The bean hopper on our coffee machine needs a lid that keeps the beans fresh and lifts off with one hand. It isn't fastened.

The hopper's rim is a square, 166.5 mm outside with 12 mm corners and 162.5 mm inside with 10 mm corners. The inside narrows to 162.1 mm at 3 mm below the rim. A silicone ring 3.3 mm thick lies between rim and lid; its opening is 160.9 mm square and it has to stay on the lid. A separate arched bar, 72 x 16 mm, is the grip. Its underside is only 1.7 mm above the lid at mid-length, so fingers need more room there. It is held by two 4 mm pegs, 64 mm apart, whose 7 mm heads are formed underneath, 2.5 mm below the bar. The finger guard inside the hopper ends 25 mm below the rim. The lid sits in plain view and should match a spout cover that looks like bright metal. We need 20,000 a year.

To match the bright spout cover at low weight, the lid is moulded in ABS and chrome plated. The top is 166.5 mm square, flush with the hopper, and 2.5 mm thick where the pegs clamp it.

A skirt 161.7 mm square hangs 6.3 mm down. It stretches the silicone ring by 0.4 mm a side, which keeps the ring on, and still drops into the rim. The gap is least at the skirt's foot, which draft brings to 161.57 mm: 0.27 mm a side and 0.19 mm in the corners. The last 3 mm below the ring centre the lid.

For the fingers, a round dish is sunk 7.3 mm under the bar, which makes 9 mm of room with the bar's own 1.7. It is 50.6 mm across, so it reaches well past the 16 mm bar on both sides and stays inside the pegs. The dish keeps a wall of about 2 mm and ends far above the guard. The peg holes are 4.15 mm.

CAD program (OpenSCAD, mm):

```openscad
// Hopper lid. z = 0 is the plate's underside, which lies on the ring, 3.3 mm above the hopper's rim.

$fn = 96;

WALL = 2.5;
DRAFT = 0.6;
HOPPER_W = 166.5;
LID_SEAL = 3.3;
LID_H = 4.5;
CORNER = 12;
GRIP_PEGS = [[-32, 0], [32, 0]];
PEG_D = 4;
eps = 0.01;

// rounded square that narrows upwards from z = 0; "below" extends it under z = 0
module drafted_square(inset, h, below = 0) {
    c = HOPPER_W / 2 - CORNER;
    r = CORNER - inset;
    hull()
        for (x = [-c, c], y = [-c, c])
            translate([x, y, -below])
                cylinder(h = h + below, r1 = r + below * tan(DRAFT), r2 = r - h * tan(DRAFT));
}

module turned(profile) {
    rotate_extrude() polygon(profile);
}

module plate() {
    drafted_square(0, LID_H);
}

// the skirt narrows downwards
module skirt() {
    mirror([0, 0, 1]) drafted_square(2.4, LID_SEAL + 3, below = eps);
}

module pocket() {
    translate([0, 0, -LID_SEAL - 3])
        drafted_square(4.1, LID_H - WALL + LID_SEAL + 3, below = eps);
}

difference() {
    union() {
        difference() {
            union() {
                plate();
                skirt();
            }
            pocket();
        }
        // finger dish
        turned([[0, -5], [18, -5], [26, LID_H - WALL], [26, LID_H - WALL + eps], [0, LID_H - WALL + eps]]);
    }
    turned([[0, -2.8], [17, -2.8], [25.3, LID_H], [25.3, LID_H + eps], [0, LID_H + eps]]);
    for (p = GRIP_PEGS)
        translate([p[0], p[1], LID_H - WALL - eps])
            cylinder(h = WALL + 2 * eps, d = PEG_D + 0.15);
}
```
